- One of two flanges that hold eight free rollers in a mecanum wheel.
- Datum: wheel axis; z = 0 at the wheel's middle plane.
- Rollers: each ends in a 6.5 mm ball at 25.3 mm radius, z = 12.9, every 45°. They slant 37° to the axis, either way, and stand on the floor 29.4 mm from the axis.
- Inner half: butts at z = 2. It has four 3.1 mm holes at 9.8 mm radius, at 45° to the hub's corners, and between them windows with sills at 9.5 mm radius, z = -0.6.
- Hub: square key, 9.2 mm, corners 11, up to z = 4.4; pushed in by hand. Its 23.6 mm flange lies behind the inner half, with its face at z = -1.7.
- Nut: 26.8 mm across, from z = 5.2 to 15.6.
- Loads: 8 N upward, 6 N sideways, 0.39 N m.
- 20,000 a year.

The flange needs springy hooks and tough sockets, so it is moulded in PA6. It is dished: the floor's outer face lies at z = 4.8, the hub and the well's wall butt on the other half at z = 2, a 27.6 mm well takes the nut, and a 2 mm rim reaches out to 28 mm, which stays 1.4 mm off the floor.

Eight sockets of 6.7 mm hold the balls. Each opens to the rim through a slot that narrows to about 5.8 mm, so a ball can't escape outward. The sockets don't favour a slant, so the same half serves left and right wheels.

Four pegs locate the halves. Four hooks between them snap behind the sills with 0.35 mm of overlap, at a strain of about 2.6 %. Their barbs pass the sills by 0.2 mm before the halves butt, so all four snap in. The hooks end at z = -1.6, only 0.1 mm off the hub's flange, so they can't be made longer. A window above each hook lets the mould form its barb.

The hub's bore clears the key by 0.2 mm and grips it only at a 1 mm rib in each corner, which keeps the push low.

The model, in build123d:

```python
"""Outer wheel half. Four pegs locate it on the inner half, and four hooks hold it there."""

from math import radians, tan
from build123d import *

UP = (Align.CENTER, Align.CENTER, Align.MIN)
DRAFT = 0.6
SHUT_OFF = 3  # degrees, where a mould's steel shuts on steel
LEAD_IN = 0.4
PLAY = 0.2
BORE_LEAD = 0.2
KEY_FLATS = 9.2
KEY_D = 11
KEY_TIGHT = 0.03  # at its ribs the bore is so much narrower than the key
KEY_RIB = 1  # the wheel's bore clears the key, which swells when the hub is pressed on its axle, and grips it with a rib at each corner, so that it goes on and off by hand
HUB_R = 7  # round the keyed bore
ROLLERS = 8
WHEEL_W = 33.2
FLANGE_R, FLANGE_T = 28, 2
DISH_R, DISH_ROUND = 13.8, 3.8
HUB_WALL = 1.8
OUTER_FLOOR = 4.8
SEAM = 2  # where the halves meet
PEG_D, PEG_AT, PEG_L, PEGS = 3, 9.8, 3.4, 4
HOOK_AT, HOOK_W, HOOK_T, HOOK_BARB = 9.4, 5.5, 1, 0.45  # a hook between each two pegs snaps the halves together
HOOK_ROOT, HOOK_CATCH, HOOK_TIP, HOOK_ROOM = 3.6, -0.6, -1.6, 1.2
HOOK_FACE, HOOK_LAND = HOOK_CATCH - PLAY, 0.15  # the barb is past its sill before the halves butt, so that every hook snaps in
SLOT_W, SLOT_FROM = 2, 17.7
NOTCH_FROM, NOTCH_ANGLE = 24.4, 44
LIP_FROM = 25  # behind the face the notch closes in to the ball's middle, and leaves a mouth of 5.8 that keeps the ball by 0.35 a side
BALL_AT = 25.3
BALL_Z = 12.9
SEAT_D = 6.7
CUP_D, CUP_Z = 9.4, 11.3


def lean(height, angle=DRAFT):
    """What a drafted wall moves sideways over that height."""
    return height * tan(radians(angle))


def turned(*points):
    """Half section in the XZ plane, from (radius, height) points."""
    with BuildSketch(Plane.XZ) as section:
        Polygon(*points, align=None)
    return section.sketch


def key_section(z, flats=KEY_FLATS, corners=KEY_D):
    """A square with round corners, which lie on x and y."""
    with BuildSketch(Plane.XY.offset(z)) as section:
        Circle(corners / 2)
        Rectangle(flats, flats, rotation=45, mode=Mode.INTERSECT)
    return section.sketch


def keyed_bore(low, high, ease=-KEY_TIGHT):
    """The room of the hub's key, with a lead-in at both ends."""
    rows = ((low, 2 * BORE_LEAD), (low + BORE_LEAD, 0), (high - BORE_LEAD, 0), (high, 2 * BORE_LEAD))
    with BuildPart() as bore:
        loft([key_section(z, KEY_FLATS + ease + more, KEY_D + ease + more) for z, more in rows], ruled=True)
    return bore.part


def ribbed_bore(low, high):
    """The room of the hub's key in a wheel half: clear of it, but for a rib at each corner."""
    with BuildPart() as bore:
        add(keyed_bore(low, high, PLAY))
        with Locations((0, 0, low)), PolarLocations(0, 2, angular_range=180):
            Box(KEY_RIB, 2 * KEY_D, high - low, align=UP, mode=Mode.SUBTRACT)
        add(keyed_bore(low, high))
    return bore.part


def make_rim_blank(seam, floor):
    """Dished flange with eight petals and a ball seat at each slot."""
    face, back, past = WHEEL_W / 2, WHEEL_W / 2 - FLANGE_T, FLANGE_R + CUP_D
    mouth = DISH_R + lean(face - floor, 1.5)
    with BuildPart() as rim:
        with BuildSketch(Plane.XZ) as section:
            Polygon((0, seam), (HUB_R, seam), (HUB_R + 0.05, floor - FLANGE_T), (DISH_R - 0.1, floor - FLANGE_T), (DISH_R, seam), (DISH_R + HUB_WALL, seam), (mouth + FLANGE_T, back),
                    (past, back), (past, face), (mouth, face), (DISH_R, floor), (0, floor), align=None)
            for corner, radius in (((mouth, face), DISH_ROUND), ((mouth + FLANGE_T, back), DISH_ROUND - FLANGE_T)):
                fillet(section.vertices().sort_by_distance(corner)[0], radius)
        revolve(axis=Axis.Z)
        with PolarLocations(BALL_AT, ROLLERS):
            add(make_cup())
        revolve(turned((FLANGE_R - lean(face, 1), 0), (past + 1, 0), (past + 1, face + 1), (FLANGE_R - 1.3, face + 1), (FLANGE_R, face - 0.3)), Axis.Z, mode=Mode.SUBTRACT)
        with Locations((0, 0, BALL_Z)), PolarLocations(BALL_AT, ROLLERS):
            add(make_seat(), mode=Mode.SUBTRACT)
        with PolarLocations(0, ROLLERS):
            add(make_notch(), mode=Mode.SUBTRACT)
    return rim.part


def make_cup():
    with BuildPart() as cup:
        with Locations((0, 0, CUP_Z)):
            Cone(CUP_D / 2, CUP_D / 2 + 0.3, (WHEEL_W - FLANGE_T) / 2 - CUP_Z, align=UP)
        fillet(cup.edges().sort_by(Axis.Z)[0], 0.5)
    return cup.part


def notch_section(z, start):
    """The flared mouth of the slot on +x, from that radius out past the rim."""
    end = FLANGE_R + lean(z - CUP_Z + FLANGE_T, SHUT_OFF)
    flare = SLOT_W / 2 + lean(end - start, NOTCH_ANGLE)
    with BuildSketch(Plane.XY.offset(z)) as section:
        Polygon((start, -SLOT_W / 2), (end, -flare), (end, flare), (start, SLOT_W / 2), align=None)
    return section.sketch


def make_notch():
    """The slot between two petals, and the notch at its mouth."""
    low, face = CUP_Z - 1, WHEEL_W / 2
    with BuildPart() as notch:
        with BuildSketch(Plane.XY.offset(low)), Locations(((SLOT_FROM + FLANGE_R) / 2, 0)):
            SlotOverall(FLANGE_R - SLOT_FROM, SLOT_W)
        extrude(amount=face - low)
        loft([notch_section(low, LIP_FROM), notch_section(BALL_Z, LIP_FROM), notch_section(face, NOTCH_FROM)], ruled=True)
    return notch.part


def make_seat():
    """The room of one ball, open toward the roller."""
    r, below = SEAT_D / 2, CUP_Z - BALL_Z - 1
    with BuildPart() as seat:
        with BuildSketch(Plane.XZ):
            with BuildLine():
                arc = CenterArc((0, 0), r, 0, 80)
                Polyline(arc @ 1, (0, (arc @ 1).Y), (0, below), (r + lean(-below, 1), below), arc @ 0)
            make_face()
        revolve(axis=Axis.Z)
    return seat.part


def hook_width(z):
    """The hooks narrow toward their tips."""
    return HOOK_W - 2 * lean(HOOK_ROOT - z, SHUT_OFF)


def make_hook():
    """On +x; its barb points outward."""
    with BuildPart() as hook:
        with BuildSketch(Plane.XZ):
            Polygon((HOOK_AT - HOOK_T, HOOK_ROOT), (HOOK_AT - HOOK_T + 0.15, HOOK_TIP), (HOOK_AT - 0.15, HOOK_TIP), (HOOK_AT + HOOK_BARB, HOOK_FACE - HOOK_LAND), (HOOK_AT + HOOK_BARB, HOOK_FACE),
                    (HOOK_AT, HOOK_FACE), (HOOK_AT, HOOK_ROOT), align=None)
        extrude(amount=HOOK_W / 2, both=True)
        with BuildSketch(Plane.YZ):
            Polygon(*[(side * hook_width(z) / 2, z) for side, z in ((1, HOOK_TIP), (1, HOOK_ROOT), (-1, HOOK_ROOT), (-1, HOOK_TIP))], align=None)
        extrude(amount=DISH_R, mode=Mode.INTERSECT)
    return hook.part


def hook_window(low):
    """The way through the dish's floor to the barb of the hook on +x, down to that height. Its sides run on into the hook's."""
    with BuildPart() as window:
        for z in (OUTER_FLOOR, low):
            with BuildSketch(Plane.XY.offset(z)), Locations((HOOK_AT, 0)):
                Rectangle(1.5 * HOOK_ROOM - lean(OUTER_FLOOR - z, SHUT_OFF), hook_width(z), align=(Align.MIN, Align.CENTER))
        loft()
    return window.part


def hook_room_section(z, near, far, wide=HOOK_W + 2 * PLAY):
    """The recess round each hook's root, from near to far off the axle."""
    with BuildSketch(Plane.XY.offset(z)) as section:
        with PolarLocations((near + far) / 2, PEGS):
            Rectangle(far - near, wide)
    return section.sketch


with BuildPart() as half:
    add(make_rim_blank(SEAM, OUTER_FLOOR))
    add(ribbed_bore(SEAM, OUTER_FLOOR), mode=Mode.SUBTRACT)
    with Locations((0, 0, SEAM - PEG_L)), PolarLocations(PEG_AT, PEGS, 180 / PEGS):
        Cone(PEG_D / 2 - 0.06, PEG_D / 2, PEG_L - SEAM + OUTER_FLOOR - FLANGE_T, align=UP)
    chamfer(half.edges().group_by(Axis.Z)[0], LEAD_IN)
    extrude(hook_room_section(HOOK_ROOT, HOOK_AT - HOOK_T - HOOK_ROOM, HOOK_AT + HOOK_BARB, HOOK_W + 2 * HOOK_ROOM), -FLANGE_T, mode=Mode.SUBTRACT)
    with PolarLocations(0, PEGS):
        add(hook_window(SEAM), mode=Mode.SUBTRACT)
        add(make_hook())

result = half.part
```
